A small distance piece, five a year. On a fixed axle, a 20 mm wide pinion turns in front of an aluminium plate. The axle is 24 mm across where it goes through the plate and has a 28 mm shoulder, 9.8 mm in front of the plate's face. A nut behind the plate pulls that shoulder back, and your part has to take the clamping force between shoulder and plate.

It is also the pinion's rear stop. The pinion's end face is solid steel from 33 mm diameter, where the broken edge of its 32 mm bore ends, out to its tooth roots at 43 mm, with a bush of 28 mm bore inside that, and turns with 0.2 mm of play in front of your part. The teeth mesh with racks above and below, which are no wider than the pinion.

Length and bore follow from the axle: 9.8 mm, and 24.1 mm, so that it slides over the 24 mm seat by hand. The outside diameter is mine to choose.

It has to be more than 34 mm, of which its own edge break takes 1 mm, or the pinion would run against it with its bush alone. I make it 36 mm. Its flat face then ends at 35 mm, so the steel of the pinion meets a 1 mm wide ring, and the spacer stays well inside the tooth roots. Toward the plate, the same diameter spreads the nut's force over about 470 mm² of soft aluminium.

It is turned from C45 bar, which stands the clamping and the occasional rub of the pinion. All edges are broken by 0.5 mm, so no burr holds it off the plate or the shoulder.

The part in build123d (millimetres):

```python
"""Bearing spacer."""

from build123d import *

LEAD_IN = 0.5
DEPTH = 252
REAR_T = 12
REAR_Y = DEPTH - REAR_T
GEAR_W = 20
GEAR_Y = 210
END_FLOAT = 0.2
AXLE_SEAT = 24
AXLE_HEAD = 36


def outline(*points):
    return Polygon(*points, align=None)


def contour(start, steps, hollow=False):
    """(radius, z) along a row of (diameter, length) steps, with a lead-in on every edge that stands out."""
    out, z, way = [], start, -1 if hollow else 1
    for k, (d, length) in enumerate(steps):
        for near, at, into in ((k - 1, z, 1), (k + 1, z + length, -1)):
            rise = way * (d - steps[near][0]) / 2 if 0 <= near < len(steps) else 2 * LEAD_IN
            edge = min(LEAD_IN, rise)
            out += [(d / 2 - way * edge, at), (d / 2, at + into * edge)][::into] if edge > 0.3 else [(d / 2, at)]
        z += length
    return [p for p, q in zip(out, [None] + out) if p != q]


def turned(start, outside, inside=None):
    """The half section of a turned piece, to be revolved about z."""
    rim = contour(start, outside)
    core = contour(start, inside, hollow=True) if inside else [(0, start), (0, rim[-1][1])]
    with BuildSketch(Plane.XZ) as half:
        outline(*rim, *reversed(core))
    return half.sketch


SPACER_L = REAR_Y - GEAR_Y - GEAR_W - END_FLOAT
SPACER_D, SPACER_BORE = AXLE_HEAD, AXLE_SEAT + 0.1

with BuildPart() as spacer:
    revolve(turned(0, [(SPACER_D, SPACER_L)], [(SPACER_BORE, SPACER_L)]), Axis.Z)

result = spacer.part
```
